Corner lights show people which way a delivery robot is about to move, and this cover closes the one at the front right; turned half round, the same piece serves the rear left, so 6,000 are needed a year. From the robot's middle (x right, y rearward, z above the floor), the body's skin is flat at y -245 and turns a 70 mm corner into a side at about x 208. The opening runs from z 152 to 177, starts at x 76 on its lower edge and x 90 on its upper one, and ends on the side at y -194 below and -180 above, with a ledge 2.5 mm behind the skin all round. An LED board inside has its face at y -212 and passes 3.5 mm tapping screws at x 100 and 172, z 164.5; trolleys and feet will knock the outside.

It must spread the light of single LEDs and survive kicks, so it is moulded in frosted clear polycarbonate. ABS would be more easily cracked by a knock.

The outer face repeats the skin's own outline, and the wall is 2.5 mm, so the lens rests on the ledge and lies flush. A knock then goes into the ledge and not into the screws. A gap of at least 0.3 mm allows for moulding tolerance, save at the end on the side, where it narrows to 0.16 mm near the top. Before the mould is cut, the lens's upper corner there must move 0.2 mm forward, which gives 0.3 mm there too.

Two pillars grow from the inside and end on the LED board, whose screws pull the lens inwards; nothing shows outside. They are 30.5 and 21.5 mm long, the second shorter because the skin curves back at the corner. Each is 6.6 mm thick at its tip, tapers for release, and is cored almost to the wall, so that there is less thick plastic to sink the visible face. The ring left at the root is still 2.4 mm thick, where 60% of the wall, or 1.5 mm, is the usual limit, so a faint sink mark must be expected over each pillar. The frosting therefore goes on the outer face, where it helps to hide the marks. The core narrows from 2.9 mm, to suit the tapping screw.

The model, in CadQuery:

```python
"""Right lens."""

import cadquery as cq

WIDTH = 420
DEPTH = 490
BASE_R, BASE_CORNER_W = 70, 416  # corner radius, width over the corners
COVER_SEAM = 50
LIGHT_LOW, LIGHT_HIGH, LIGHT_TIP, LIGHT_SLANT, LIGHT_END = 152, 177, 76, 14, 180
LIGHT_Z = (LIGHT_LOW + LIGHT_HIGH) / 2
LENS = 2.5
LIGHT_BOARD_X = 136
LIGHT_BOARD_Y = 212
LIGHT_HOLE_X = 36


def shape(*corners):
    """A polygon; a third number rounds that corner."""
    points = [c[:2] for c in corners]
    outline = cq.Sketch().polygon([*points, points[0]])
    for c in corners:
        if len(c) > 2:
            corner = cq.selectors.NearestToPointSelector((c[0], c[1], 0))
            outline = outline.reset().vertices(corner).fillet(c[2])
    return outline.reset()


def base_side(y):
    """Half the base's width: it narrows from the seam to the front, which is the cover's draft."""
    corner = BASE_R - DEPTH / 2
    return WIDTH / 2 - (WIDTH - BASE_CORNER_W) / 2 * (y - COVER_SEAM) / (corner - COVER_SEAM)


def base_front(inset):
    """The base's front part at the light's height, up to the seam."""
    y = inset - DEPTH / 2
    front, seam = base_side(y) - inset, WIDTH / 2 - inset
    plan = shape((front, y, BASE_R - inset), (seam, COVER_SEAM), (-seam, COVER_SEAM), (-front, y, BASE_R - inset))
    return cq.Workplane("XY", origin=(0, 0, LIGHT_LOW - 5)).placeSketch(plan).extrude(40)


def light_window(play):
    """The opening for the front right light."""
    low, high = LIGHT_LOW + play, LIGHT_HIGH - play
    # seen from the front, as (z, x)
    front = shape(
        (low, LIGHT_TIP + 2 * play, 2.5),
        (high, LIGHT_TIP + LIGHT_SLANT + play, 6),
        (high, WIDTH),
        (low, WIDTH),
    )
    # seen from the side, as (y, z)
    side = shape(
        (-DEPTH, low - 1),
        (-LIGHT_END - LIGHT_SLANT - play, low - 1, 8),
        (-LIGHT_END - play, high + 1, 2),
        (-DEPTH, high + 1),
    )
    window = cq.Workplane("ZX", origin=(0, -DEPTH / 2 - 1, 0)).placeSketch(front).extrude(BASE_R, taper=0.6)
    return window.intersect(cq.Workplane("YZ").placeSketch(side).extrude(WIDTH))


def pin(point, d, length, end_d):
    """A cone from the point toward the front."""
    return cq.Workplane(obj=cq.Solid.makeCone(d / 2, end_d / 2, length, cq.Vector(*point), cq.Vector(0, -1, 0)))


def make_right_lens():
    outside = base_front(0)
    lens = outside.cut(base_front(LENS)).intersect(light_window(0.3))
    for s, length in ((-1, 30.5), (1, 21.5)):
        tip = (LIGHT_BOARD_X + s * LIGHT_HOLE_X, -LIGHT_BOARD_Y, LIGHT_Z)
        lens = lens.union(pin(tip, 6.6, length + 4, end_d=7.3))
        lens = lens.cut(pin(tip, 2.9, length - 0.5, end_d=2.35))
    return lens.intersect(outside)


result = make_right_lens()
```
